- Couples a gearbox shaft to one side plate of a robot arm and sets where the arm sits along that shaft.
- Datum: shaft axis; z = 0 on the plate's inner face, positive toward the gearbox.
- Plate: 3 mm thick, 14 mm hole, four 3.4 mm holes on a 20 circle at 45°. Screws from outside reach 5 mm past z = 0.
- Shaft: 8 mm, ending at z = -12; 12 mm collar with its face at z = +10. Key 3 wide, from z = -10 to +6, top 5.2 from the axis, pointing to the rear.
- The hole in the turret wall around the collar is 25 mm.
- Torque: 4 N m peak, reversing with every move.
- Room inside the arm: 44 mm diameter, 25 deep. Tools reach it from the rear only.
- Dry indoor use, 1,000 a year.

Torque passes from key to hub to plate, and the hub also has to place the arm sideways. A turned piece with a broached keyway does both.

The 13.98 mm spigot centres the plate and runs on to z = 10, where it butts on the shaft's collar. The arm's position then needs no shim or measuring. Behind the plate, a 26 mm boss 11.9 long covers the rest of the shaft, so the whole 16 mm key is engaged.

At 4 N m the key pushes with 1,000 N on about 1.2 × 13 mm, or 64 MPa. That is light for 7075, and the hard alloy resists wear from the reversing load. Beside the keyway the spigot still has 1.4 mm of wall.

Four M3 threads, 7 deep, take the plate's screws. One M4 set screw bears on the key from the rear, 7 mm below the plate's face, and keeps the hub against the collar.

The part in CadQuery (millimetres):

```python
"""Drive hub."""

import math
import cadquery as cq


def polar(radius, angle):
    return (radius * math.cos(math.radians(angle)), radius * math.sin(math.radians(angle)))


def circle_of(diameter, count, start=0):
    return [polar(diameter / 2, start + k * 360 / count) for k in range(count)]


O = (0, 0)
LEAD = 0.3  # lead-in chamfer
FIT = 0.02  # comes off a spigot or journal
PITCH = {3: 0.5, 4: 0.7, 5: 0.8, 6: 1.0}
GEAR_SHAFT = 8
GEAR_COLLAR = (12, 3)
KEY = 3
KEYWAY_TO = GEAR_SHAFT / 2 + 1.4
ROD_BEARING = (6, 15, 5, 0, 0)  # 696ZZ
IDLER_BEARING = (15, 21, 4, 23, 0.8)  # F6702ZZ
CHEEK_IN = 30
CHEEK = 8
CHEEK_OUT = CHEEK_IN + CHEEK
UPPER_IN, FORE_IN = 25, 19  # half the room between the plates
COLLAR = 0.7
TAIL_COLLAR = 1.5
DRIVE_ROD_W = -FORE_IN + TAIL_COLLAR + ROD_BEARING[2]
CRANK_W = DRIVE_ROD_W + COLLAR
HUB_D, HUB_SPIGOT, HUB_STEP, HUB_SCREWS = 26, (14, 2), (17, 0.5), circle_of(20, 4, 45)
HUB_BOSS = UPPER_IN + CRANK_W - IDLER_BEARING[4] - HUB_STEP[1]
HUB_SEAT_W = CHEEK_OUT - GEAR_COLLAR[1]  # each hub butts on its shaft's collar, which places the arm between the cheeks
HUB_THREAD = 7
HUB_SET_SCREW = 7


def tapped(part, points, d, depth):
    """Blind threads down from z = 0, drilled three pitches deeper."""
    return (
        part.copyWorkplane(cq.Workplane("XY"))
        .pushPoints(points)
        .hole(d, depth)
        .pushPoints(points)
        .hole(d - PITCH[d], depth + 3 * PITCH[d])
    )


def keyed_bore(part, z, length):
    """For the gearhead's 8 mm shaft; keyway to DIN 6885."""
    keyway = (
        cq.Workplane("XY", origin=(0, 0, z - length))
        .box(KEYWAY_TO, KEY, length, centered=(False, True, False))
    )
    return (
        part.copyWorkplane(cq.Workplane("XY", origin=(0, 0, z)))
        .pushPoints([O])
        .hole(GEAR_SHAFT)
        .edges(cq.selectors.RadiusNthSelector(0))
        .chamfer(LEAD)
        .cut(keyway)
    )


spigot = HUB_SEAT_W - UPPER_IN
pilot = HUB_SPIGOT[0] - FIT

hub = (
    cq.Workplane("XY", origin=(0, 0, -HUB_BOSS))
    .circle(HUB_D / 2)
    .extrude(HUB_BOSS)
    .edges("%CIRCLE")
    .chamfer(LEAD)
    .faces(">Z")
    .workplane()
    .circle(pilot / 2)
    .extrude(spigot)
    .faces(">Z")
    .edges()
    .chamfer(LEAD)
)
hub = keyed_bore(hub, spigot, spigot + HUB_BOSS)
hub = tapped(hub, HUB_SCREWS, 3, HUB_THREAD)
hub = (
    hub.copyWorkplane(cq.Workplane("YZ", origin=(HUB_D / 2, 0, -HUB_SET_SCREW)))
    .pushPoints([O])
    .hole(4, HUB_D / 2 - GEAR_SHAFT / 4)
)

result = hub
```
